Wanted: the bolt that ties a centre block to the slotted table of a measuring machine. The operator slides the block along, then tightens one thumb screw in its side, and the bolt must pull the block down.

Heights count from the table's top. The slot is a 60° dovetail, 14 mm wide at its mouth and 7 mm deep, open at the table's ends. The block has an upright 8.2 mm hole that starts 2 mm below the table's top, where its tenon ends, and stops 31 mm above it. The thumb screw is M5 and lies level at 24 mm. Its point is a 45° cone with a 1 mm flat, which stands 3.5 mm from the hole's axis when tight. By finger it presses with about 300 N.

The bolt must slide freely once the screw is eased. Oily hands, indoor use. Quantity: 400 a year.

The screw comes from the side, so its push has to be turned into a lift. A groove round the shank does that. Its upper flank is a 45° cone from 23.5 to 25 mm. The screw's point meets it just above the screw's axis and wedges the bolt upward. Being round, the groove works however the bolt is turned.

Below, the head is a cone with the slot's own 60° flank, from 16.9 to 20.9 mm in diameter. It bears on both sides of the dovetail and also needs no aligning. The head's top lies 0.5 mm under the tenon. Its bottom is 0.3 mm above the slot's floor, so the bolt drops clear as soon as the screw is eased.

The shank is 8 mm, and 5 mm in the groove: 300 N over 19.6 mm² is 15 MPa of straight pull. The screw also bends the bolt, for it lifts 3.75 mm off the axis and pushes sideways 3.75 mm above the groove's foot. With no help from the hole's wall that is 300 N × 7.5 mm = 2250 N mm, and over 12.3 mm³ it adds 183 MPa, so about 200 MPa in all. Cold-drawn free-cutting steel yields at some 375 MPa and is enough, blackened against oily hands. Every surface is round, so the piece is turned complete from bar.

CAD program (build123d, mm):

```python
"""Slot bolt."""

from math import radians, tan
from build123d import *

X = Vector(1, 0, 0)
Y = Vector(0, 1, 0)


def seat(point, way, across=None):
    """A place whose z points along way: out of the work, for a screw."""
    return Location(Plane(point, x_dir=across or (Y if abs(way.X) > 0.99 else X), z_dir=way))


SLOT_MOUTH, SLOT_DEPTH, SLOT_ANGLE = 14, 7, 60
CENTRE_H = 43
CLAMP_HOLES = [seat((0, 0, z), -X) for z in (24, CENTRE_H)]  # in a centre block: for its slot bolt and its centre


def outline(points):
    """A sketch through corners (u, v), or (u, v, radius) where they are rounded."""
    if sum(a[0] * b[1] - b[0] * a[1] for a, b in zip(points, points[1:] + points[:1])) < 0:
        points = points[::-1]
    with BuildSketch() as sketch:
        Polygon(*[p[:2] for p in points], align=None)
        for u, v, radius in (p for p in points if len(p) == 3):
            fillet(sketch.vertices().sort_by_distance((u, v, 0))[0], radius)
    return sketch.sketch


def turned(profile, mode=Mode.ADD):
    """A profile of (radius, z) revolved about Z."""
    revolve(Plane.XZ * outline(profile), Axis.Z, mode=mode)


def dovetail(top, bottom):
    """The section of the table's slot between two depths under its face."""
    half = [SLOT_MOUTH / 2 + depth / tan(radians(SLOT_ANGLE)) for depth in (top, bottom)]
    return [(-half[0], -top), (-half[1], -bottom), (half[1], -bottom), (half[0], -top)]


*_, foot, neck = dovetail(2.5, SLOT_DEPTH - 1)
groove, end = CLAMP_HOLES[0].position.Z - 0.5, 0.3 - SLOT_DEPTH
with BuildPart() as part:
    turned([(0, end), (foot[0], end), foot, neck, (4, neck[1]), (4, groove - 2.5), (2.5, groove - 2.5), (2.5, groove), (4, groove + 1.5), (4, 29.5), (3.5, 30), (0, 30)])

result = part.part
```
